Closing a vane vacuum pump's motor end, this part carries a rotor bearing under 1.2 kN and oils bearing, vanes and compression chamber. From the shaft axis at the running face (x to the tank, y up, z outward), a 42 x 16 mm needle bearing and a 52 x 7 mm seal sit round the shaft, the 115.88 mm rotor's vane slots end within 33 mm of the axis, and the iron cylinder's 140 mm bore, centred at (-11.6, -3.1) to leave the rotor 0.06 mm, has three M8 threads (75, 195, 315°) and two 6 mm dowels (135, 255°) on 85 mm radius. The motor bracket seats at z 23 with a 70 mm pilot and four M8 screws at 45° on a 104 mm circle, oil arrives below through an M10x1 banjo bolt at y -92, z 11, and 400 a year warm by 60 K.

The dowels have to hold a gap of 0.06 mm. An aluminium plate would outgrow the iron cylinder by 12 x 10⁻⁶ x 85 x 60 = 0.06 mm at the dowels, so I use grey iron. It is sand cast with hub, bracket boss and oil rib in one piece, and its running face is ground. Bearing and seal seats are bored in one set-up, so that they share an axis.

An oil room 72 mm across and 3 mm deep joins the floors of the vane slots. Outside it, 22 mm of flat face seals against the rotor. One upright oilway feeds this room through a 3 mm gallery, and the chamber through a 2 mm jet at y -66, between the rotor's rim at -58 and the bore at -72.

The hub stands 8 mm beyond the bracket's seat and centres the bracket. Two M6 threads let screws push the plate off its dowels.

The part in build123d (millimetres):

```python
"""Drive end plate."""

from collections import namedtuple
from math import cos, radians, sin, tan
from build123d import *

STOCK = 2.5
DRAFT = 1
ECCENTRIC = 12
SEAL_LINE = 15
OIL_ROOM_D, OIL_ROOM_H = 72, 3  # in each end plate: floods and joins the slots' floors, which never open to a cell
BEARING_D = 42
BEARING_W = 16
SEAL_D = 52
SEAL_W = 7
LEAD_IN = 1.2
SEAL_Z = OIL_ROOM_H + BEARING_W
SEAL_GROOVE = (55, 2.15, SEAL_Z + SEAL_W)  # DIN 472 52 x 2: diameter, width, from
BEARING_SEAT = BEARING_D - 0.04
PIN_SEAT = 5.99
JET_Y, GALLERY_Y, OIL_JET_D, RETURN_JET_D, BALLAST_JET_D = -66, -31, 2, 1, 2
BARREL_R = 82
LUG_CIRCLE, LUG_R, BOLT_ANGLES, DOWEL_ANGLES, JACK_ANGLES = 85, 10, (75, 195, 315), (135, 255), (165, 345)
PLATE_T, BOLT_SEAT, BOSS_H, HUB_D, HUB_H, RIB_W, OIL_FACE, OIL_Z = 16, 14, 23, 70, 31, 24, -92, 11
BRACKET_FLANGE = 124
UP, DOWN = (Align.CENTER, Align.CENTER, Align.MIN), (Align.CENTER, Align.CENTER, Align.MAX)
Y = Vector(0, 1, 0)
Z = Vector(0, 0, 1)
BOTH = (-1, 1)


def polar(radius, angle, about=(0, 0)):
    return about[0] + radius * cos(radians(angle)), about[1] + radius * sin(radians(angle))


BORE_AT = polar(-ECCENTRIC, SEAL_LINE)
BOLTS_AT = [polar(LUG_CIRCLE, a, BORE_AT) for a in BOLT_ANGLES]
DOWELS_AT = [polar(LUG_CIRCLE, a, BORE_AT) for a in DOWEL_ANGLES]
JACKS_AT = [polar(LUG_CIRCLE, a, BORE_AT) for a in JACK_ANGLES]
BRACKET_AT = [polar(52, a) for a in range(45, 360, 90)]
BALLAST_AT = polar(68, 238)
Holes = namedtuple("Holes", "at out drill depth thread pitch tapped", defaults=(0, 0, 0))
PLATE_BOLTS = {s: Holes([(*p, s * BOLT_SEAT) for p in BOLTS_AT], Z * s, 9, BOLT_SEAT + 1) for s in BOTH}
PLATE_DOWELS = {s: Holes([(*p, s * BOLT_SEAT) for p in DOWELS_AT], Z * s, 5.8, BOLT_SEAT + 1, PIN_SEAT, 0, BOLT_SEAT + 0.5) for s in BOTH}
JACK_TAPS = {s: Holes([(*p, s * BOLT_SEAT) for p in JACKS_AT], Z * s, 5, BOLT_SEAT + 4, 6, 1, BOLT_SEAT + 2.5) for s in BOTH}  # two M6 screws lift a plate off its dowels
OILWAY = {s: Holes([(0, OIL_FACE, s * OIL_Z)], -Y, 9, end - OIL_FACE, 10, 1, 12) for s, end in ((-1, JET_Y + 4), (1, GALLERY_Y + 4))}
OIL_JETS = {s: Holes([(0, JET_Y, 0)], Z * -s, d, 7.2) for s, d in ((-1, RETURN_JET_D), (1, OIL_JET_D))}  # return and feed, into a cell that has left the inlet
GALLERY = Holes([(0, GALLERY_Y, OIL_ROOM_H)], -Z, 3, 5)  # feeds the oil rooms, and through them vanes and bearings
BALLAST_TAP = Holes([(*BALLAST_AT, -BOSS_H)], -Z, 9, 16, 10, 1, 12)
BALLAST_JET = Holes([(*BALLAST_AT, 0)], Z, BALLAST_JET_D, 7.2)
BOSS_TAPS = {s: Holes([(*p, s * BOSS_H) for p in BRACKET_AT], Z * s, 6.8, 17, 8, 1.25, 14.5) for s in BOTH}  # fan guard, motor bracket


def seats(holes, lift=0):
    return [Plane(Vector(p) + holes.out * lift, z_dir=holes.out).location for p in holes.at]


def drill(*sets):
    for holes in sets:
        with Locations(*seats(holes)):
            Cylinder(holes.drill / 2, holes.depth, align=DOWN, mode=Mode.SUBTRACT)
            if holes.thread:  # with no pitch it is reamed
                Cylinder(holes.thread / 2, holes.tapped, align=DOWN, mode=Mode.SUBTRACT)


def spot_face(holes, d, height=5):
    with Locations(*seats(holes)):
        Cylinder(d / 2, height, align=UP, mode=Mode.SUBTRACT)


def face_off(out, at):
    split(bisect_by=Plane(out * at, z_dir=out), keep=Keep.BOTTOM)


def turned(*corners):
    """A body of revolution from (diameter, z) corners."""
    with BuildPart() as body:
        with BuildSketch(Plane.XZ):
            Polygon(*[(d / 2, z) for d, z in corners], align=None)
        revolve(axis=Axis.Z)
    return body.part


def ring(bore, d, h, z=0):
    return turned((bore, z), (d, z), (d, z + h), (bore, z + h))


def lead_in(d, z, side):
    """A 30 degree chamfer at the mouth of a bore."""
    return turned((0, z), (d + 2 * LEAD_IN * tan(radians(30)), z), (d, z - side * LEAD_IN), (0, z - side * LEAD_IN))


def plate_casting(side):
    """side is -1 at the fan and 1 at the motor; the running face lies on z = 0."""
    parting = Plane.XY.offset(-STOCK)
    with BuildPart() as casting:
        with BuildSketch(parting) as outline:
            with Locations(BORE_AT):
                Circle(BARREL_R)
            with Locations(*BOLTS_AT, *DOWELS_AT, *JACKS_AT):
                Circle(LUG_R + 1)
            fillet(outline.vertices(), 6)
        extrude(amount=PLATE_T + STOCK, taper=2 * DRAFT)
        with BuildSketch(parting):
            Circle(BRACKET_FLANGE / 2 + 2)
            with Locations((0, OIL_FACE - STOCK - 2)):
                Rectangle(RIB_W, 70, align=(Align.CENTER, Align.MIN))  # carries the oilway
            if side < 0:
                SlotCenterPoint(Vector(BALLAST_AT) / 2, BALLAST_AT, 20)
        extrude(amount=BOSS_H + 2 * STOCK, taper=2 * DRAFT)
        with BuildSketch(parting):
            Circle(HUB_D / 2 + STOCK + 1)
        extrude(amount=HUB_H + 2 * STOCK, taper=2 * DRAFT)
        fillet(casting.edges(Select.NEW), 2)
    return casting.part if side > 0 else mirror(casting.part, Plane.XY)


side = 1

with BuildPart() as plate:
    add(plate_casting(side))
    face_off(Z * -side, 0)
    face_off(Z * side, HUB_H)
    add(ring(HUB_D, 3 * BARREL_R, side * HUB_H, side * BOSS_H), mode=Mode.SUBTRACT)
    Cylinder(BEARING_SEAT / 2, 2 * HUB_H, mode=Mode.SUBTRACT)
    for d, h, z in (OIL_ROOM_D, OIL_ROOM_H, 0), (SEAL_D, HUB_H, SEAL_Z), SEAL_GROOVE:
        add(ring(0, d, side * h, side * z), mode=Mode.SUBTRACT)
    for d, z in (BEARING_SEAT, SEAL_Z), (SEAL_D, HUB_H):
        add(lead_in(d, side * z, side), mode=Mode.SUBTRACT)
    with Locations((0, OIL_FACE - 5, 0)):
        Box(RIB_W + 2, 10, 2 * HUB_H, mode=Mode.SUBTRACT)
    for holes in PLATE_BOLTS, PLATE_DOWELS, JACK_TAPS:
        spot_face(holes[side], 18)
    drill(PLATE_BOLTS[side], PLATE_DOWELS[side], JACK_TAPS[side], BOSS_TAPS[side], OILWAY[side], OIL_JETS[side])
    drill(*([GALLERY] if side > 0 else [BALLAST_TAP, BALLAST_JET]))

result = plate.part
```
